- Underside of a robot's canopy, seen by anyone who bends to the top tray.
- Datum: centre of the canopy's curve; x across, y to the back, z up.
- Outer skin: inner radius 252 mm ahead of the centre, running on level behind it to y 111. It is about 240 mm wide.
- In front, a column liner ends 12° above level. Its visible face has a radius of 205 mm, which must carry on smoothly.
- Two steel ribs inside, at x ±21, reach down to a radius of 209 mm.
- Tapping screws, 2.9 × 13 mm with 5.5 mm heads, go up into the skin's bosses: at x ±103, y −135, boss tips at z 174; at x ±103, y −15 and 60, through a steel bracket whose underside is at z 216.
- It carries only itself. Wiped daily.
- Moulds without moving cores; 1,500 a year.

The visible face must lie at a radius of 205 mm and the steel ribs begin at 209 mm, so the wall has 4 mm to live in. A 3 mm wall fills it and leaves 1 mm clear.

ABS is injection moulded as one trough, from the column liner round the bend to the canopy's end. The mould opens straight down. The side walls lean 5° to the curve's radius. Along the mould's opening that is 5° behind the bend but falls to 1° at the front end, which still releases a smooth wall. They rise to 0.3 mm under the skin so that no gap shows the inside. The free end has 45 mm corners and the lower edge is rounded, as heads and cloths pass there.

Six cups take the screws from below and hide their heads. The front pair sits directly on the skin's bosses. The rear four press against the bracket, so the same screws clamp liner, bracket and skin together. Each cup has a 2.2 mm floor under the screw's head. All six point along the mould's opening, although the surface round the front pair slopes.

The model, in CadQuery:

```python
"""Canopy liner. z = 0 is the floor, 993 below the centre of the canopy's curve."""

import math
import cadquery as cq

BODY_R = 255
CROWN_Z = 993  # centre of the sphere
WALL = 3
SEAM = 0.3
INNER_R = BODY_R - WALL
LINER_R = INNER_R - SEAM  # what lies just under a skin
FRONT_HALF = 120
FRONT_FACE = 205  # the visible face of this liner and the column's; both are black, the skins white
COLUMN_EDGE = 221  # where white meets black
COLUMN_DRAFT = 5
COLUMN_ROUND = 14
LINER_SPLIT = 12
CANOPY_END = 108
CANOPY_CORNER = 45
CANOPY_SCREWS = [(s * 103, y) for y in (-135, -15, 60) for s in (-1, 1)]
SCREW_PASS = 3.3
BOSS_L = 12
CUP_D, CUP_FLOOR = 7, 2.2
BRACKET_T = 2
UPRIGHT = (40, 20)  # the frame's 20 x 40 profile, whose inner face sets the bracket's height
UPRIGHT_Y = 228
UPRIGHT_IN = UPRIGHT_Y - UPRIGHT[1] / 2
GROUND = (0, 0, -1)


def cos(degrees):
    return math.cos(math.radians(degrees))


def tan(degrees):
    return math.tan(math.radians(degrees))


HEAD_SEAT_Z = CROWN_Z + UPRIGHT_IN  # top of the head bracket


def skin_height(x, y, r=INNER_R):
    """The height of the canopy's surface of radius r."""
    return CROWN_Z + math.sqrt(r * r - x * x - min(y, 0) ** 2)


def peg(at, d, length, draft=0):
    """A round body that starts d across at a point and widens downwards by its draft."""
    at, way = cq.Vector(*at), cq.Vector(*GROUND)
    if draft:
        body = cq.Solid.makeCone(d / 2, d / 2 + length * tan(draft), length, at, way)
    else:
        body = cq.Solid.makeCylinder(d / 2, length, at, way)
    return cq.Workplane(obj=body)


def cup(seat, length, d=CUP_D):
    """The outside of a screw's cup, from the face that it seats with towards its mouth."""
    return peg(seat, d + 2 * CUP_FLOOR, length, 1)


def cup_room(seat, length, d=CUP_D, hole=SCREW_PASS, floor=CUP_FLOOR):
    """The room for the screw's head and shank in that cup."""
    x, y, z = seat
    return peg((x, y, z - floor), d, length, 1).union(peg(seat, hole, floor + 1))


def column_half(depth, inset=0):
    return FRONT_HALF + (depth - COLUMN_EDGE) * tan(COLUMN_DRAFT) - inset / cos(COLUMN_DRAFT)


def column_section(outer, inset=0):
    """Across the front column, bounded by a circle on its white side."""
    far, face = BODY_R + 5, FRONT_FACE + inset
    far_half, face_half = column_half(far, inset), column_half(face, inset)
    return (
        cq.Sketch()
        .polygon([(far_half, -far), (face_half, -face), (-face_half, -face), (-far_half, -far), (far_half, -far)])
        .vertices(">Y")
        .fillet(COLUMN_ROUND - inset)
        .reset()
        .circle(outer, mode="i")
    )


def bend(section, start, end):
    """A section of the column taken round the crown between two angles."""
    return (
        cq.Workplane("XY", origin=(0, 0, CROWN_Z))
        .placeSketch(section)
        .revolve(end - start, (0, 0, 0), (-1, 0, 0))
        .rotate((0, 0, CROWN_Z), (-1, 0, CROWN_Z), start)
    )


def canopy_tail(inset=0):
    """The canopy's straight end, with its rounded corners."""
    far = BODY_R + 5
    half, end = column_half(far, inset), CANOPY_END + column_half(far, inset) - FRONT_HALF
    plan = (
        cq.Sketch()
        .polygon([(half, -end), (half, 60), (-half, 60), (-half, -end), (half, -end)])
        .vertices("<Y")
        .fillet(CANOPY_CORNER - inset)
        .reset()
    )
    return (
        cq.Workplane(cq.Plane((0, 0, CROWN_Z + far), (1, 0, 0), GROUND))
        .placeSketch(plan)
        .extrude(far - FRONT_FACE - inset, taper=COLUMN_DRAFT)
        .faces("<Z")
        .edges()
        .fillet(COLUMN_ROUND - inset)
    )


def roof(outer):
    """A round section drawn on level from the centre to the back."""
    return cq.Workplane("XZ", origin=(0, 0, CROWN_Z)).circle(outer).extrude(-2 * CANOPY_END)


def canopy_body(start, outer, inset=0):
    return bend(column_section(outer, inset), start, 90).union(canopy_tail(inset).intersect(roof(outer)))


def canopy_seat(x, y):
    """The tip of one of the canopy's bosses: the rear four stand on the head bracket."""
    return x, y, HEAD_SEAT_Z if y > -100 else round(skin_height(x, y)) - BOSS_L


def canopy_cup(x, y):
    return x, y, canopy_seat(x, y)[2] - (BRACKET_T if y > -100 else 0)


seats = [canopy_cup(x, y) for x, y in CANOPY_SCREWS]
liner = canopy_body(LINER_SPLIT + 0.08, LINER_R).cut(canopy_body(LINER_SPLIT - 2, BODY_R, WALL))
cup_limit = canopy_body(LINER_SPLIT, BODY_R, 1)
for p in seats:
    liner = liner.union(cup(p, 3 * BOSS_L).intersect(cup_limit))
for p in seats:
    liner = liner.cut(cup_room(p, 3 * BOSS_L))

result = liner
```
